- Need: hold 0.27 N m on a stopped motor shaft, with about twice that in hand. When released, the disc turns freely at up to 2,250 rpm.
- It is squeezed between two flat steel plates by 55.5 N. One plate has a 23 mm bore, the other a 9.5 mm bore; both are 47 mm across.
- Datum: the shaft axis. Three fixed 5 mm spacers on a 41.5 mm circle surround the disc.
- Hub: 12 mm square, its corners turned to 16 mm. The disc must slide along it.
- Space between the plates with the brake released: 4.2 mm, of which 0.15 mm must stay free.
- Dry running; no adjustment.
- Make 5,000 a year.

The disc needs friction, heat resistance and a square hole, so it is moulded in bakelite, a phenolic. Its two faces are then machined to 4.05 mm, because the 0.15 mm of free space depends on that thickness.

The outside is 35 mm, 0.75 mm clear of the spacers. The middle of each face is sunk 0.3 mm, so only the ring from 24 to 35 mm rubs. That puts the mean radius at 14.9 mm. With an assumed friction of 0.35, two faces hold 2 x 0.35 x 55.5 x 14.9 = 579 N mm, or 0.58 N m. The friction value needs a test.

The square hole is 12.2 mm, so the disc slides on its hub with 0.1 mm a side, and its corners are rounded to 1 mm. Both the rim and the hole have 1.2 degrees of draft from the middle plane, so the two mould halves part there.

The model, in build123d:

```python
"""Friction disc."""

from build123d import *

OUTER_DRAFT = 1.2
BRAKE_GAP = 0.15
PLATE_T = 2.8
POST_L = 7
DISC_D = 35
DISC_T = POST_L - PLATE_T - BRAKE_GAP
LINING_BORE = 24
LINING_H = 0.3
HUB_AF = 12
HUB_PLAY = 0.2
stock = 0.0

with BuildPart() as disc:
    with BuildSketch():
        Circle(DISC_D / 2)
    extrude(amount=DISC_T / 2 + stock, both=True, taper=OUTER_DRAFT)
    with BuildSketch():
        RectangleRounded(HUB_AF + HUB_PLAY, HUB_AF + HUB_PLAY, 1)
    extrude(amount=DISC_T / 2 + stock, both=True, taper=-OUTER_DRAFT, mode=Mode.SUBTRACT)
    for way in (1, -1):  # only the outer ring of each face rubs
        with BuildSketch(Plane.XY.offset(way * (DISC_T / 2 - LINING_H))):
            Circle(LINING_BORE / 2 - LINING_H)
        extrude(amount=way * (LINING_H + stock), taper=-45, mode=Mode.SUBTRACT)

result = disc.part
```
